The fixed core of a camera turret's pan axis holds two bearings inside and a motor stator outside. Datum: the lower bearing's lower face, with z up. The bearings are 30 × 42 × 7 mm with a 7 mm spacer between them, a stack 21 mm high. A retaining plate closes the stack on top, with four M2.5 screws at radius 25 mm.

The stator has a 47 mm bore and occupies z = 0 to 10 mm. A magnet cup of Ø81 mm turns round it, up to the same height. Below, a shaft flange turns at z = −2 mm. Four M3 pillars above, at radius 36 mm, carry the core. The 1.25 kg of moving parts hang from the bearings: 37 N in a hard landing, and about 1.1 N m at 1 g sideways. 60 a year.

The picture's steadiness depends on both bearings sharing one axis, so the housing is turned from thick 6061 tube with a single Ø42 mm bore cut in one pass.

A lip 1 mm thick at the bottom, with a Ø39 mm opening, carries the lower outer ring without touching the inner one, and clears the shaft flange by 1 mm. The retaining plate must press on the bearings and not on the housing, so the stack has to stand proud of the face under the plate. The top face lies 20.9 mm above the lip, 0.1 mm less than the nominal stack. But each bearing may be up to 0.12 mm narrower. The stack is then only 20.76 mm high, and with a plain top face it would lie 0.14 mm below the rim: the plate would miss it and leave the outer rings unclamped. The top face therefore has a recess of Ø58 mm, 0.2 mm deep, for the Ø57 mm plate. The bore is 20.7 mm deep; the nominal stack stands 0.3 mm proud, and the lowest still 0.06 mm.

Outside, Ø46.96 mm takes the stator with a thin glue line. A Ø56 mm shoulder stops it at z = 10 mm and gives the M2.5 threads their metal. Above comes a flange of Ø82 × 4 mm with the M3 threads for the pillars. It stays 6.9 mm above the turning cup, which leaves room for the motor's leads.

The model, in build123d:

```python
"""Pan housing. The solid's z = 0 is its lower end, 1 mm below the lower bearing's lower face.

CUP_TOP and the constants in _Z and _TOP are heights from the turret's tilt axis, 87 mm below that face.
"""

import math
from build123d import *

CUP_TOP = 97
PAN_STATOR = (47, 70, 10)
PAN_BEARING, PAN_BEARING_Z, PAN_SPACER = (30, 42, 7), 87, 7  # 6806
PAN_LANDS = (33, 39)  # shoulders touch one ring only
PAN_TOP = PAN_BEARING_Z + 2 * PAN_BEARING[2] + PAN_SPACER
HOUSING_Z, HOUSING_FLANGE, HOUSING_SHOULDER = 86, (82, 4), 56
HOUSING_TOP = PAN_TOP - 0.1
RETAINER_RECESS = (58, 0.2)  # diameter and depth; the retainer bears on the outer rings even if each bearing is 0.12 narrow
RETAINER_SCREW_R = 25
PILLAR_R = 36
CUT = Mode.SUBTRACT


def polar(r, angle):
    return r * math.cos(math.radians(angle)), r * math.sin(math.radians(angle))


def circle_of(r, count, start=0):
    return [polar(r, start + 360 * k / count) for k in range(count)]


def chamfered(points):
    """The corners (r, z), with those given as (r, z, size) cut off by a chamfer."""
    out = []
    for before, (r, z, *size), after in zip(points[-1:] + points, points, points[1:] + points[:1]):
        here = Vector(r, z)
        ends = [here + (Vector(*p[:2]) - here).normalized() * size[0] for p in (before, after)] if size else [here]
        out += [(p.X, p.Y) for p in ends]
    return out


def half_section(points):
    """Sketch for a piece that is turned about z."""
    with BuildSketch(Plane.XZ) as sketch:
        with BuildLine():
            Polyline(*chamfered(points), close=True)
        make_face()
    return sketch.sketch


def discs(holes):
    """Sketch of holes, each (place, diameter)."""
    with BuildSketch() as sketch:
        for place, d in holes:
            with Locations(place):
                Circle(d / 2)
    return sketch.sketch


PILLAR_AT = circle_of(PILLAR_R, 4, 45)
RETAINER_SCREW_AT = circle_of(RETAINER_SCREW_R, 4)

top, seat = HOUSING_TOP - HOUSING_Z, PAN_BEARING_Z - HOUSING_Z
flange, t = HOUSING_FLANGE
recess, depth = RETAINER_RECESS
with BuildPart() as part:
    revolve(half_section([
        (PAN_LANDS[1] / 2, 0), (PAN_STATOR[0] / 2 - 0.02, 0, 0.5), (PAN_STATOR[0] / 2 - 0.02, CUP_TOP - HOUSING_Z), (HOUSING_SHOULDER / 2, CUP_TOP - HOUSING_Z),
        (HOUSING_SHOULDER / 2, top - t), (flange / 2, top - t, 0.3), (flange / 2, top, 0.3), (recess / 2, top), (recess / 2, top - depth), (PAN_BEARING[1] / 2, top - depth, 0.5), (PAN_BEARING[1] / 2, seat), (PAN_LANDS[1] / 2, seat)]), Axis.Z)
    extrude(Plane.XY.offset(top) * discs([(p, 3) for p in PILLAR_AT]), amount=-t, mode=CUT)
    extrude(Plane.XY.offset(top) * discs([(p, 2.5) for p in RETAINER_SCREW_AT]), amount=CUP_TOP - HOUSING_TOP, mode=CUT)

result = part.part
```
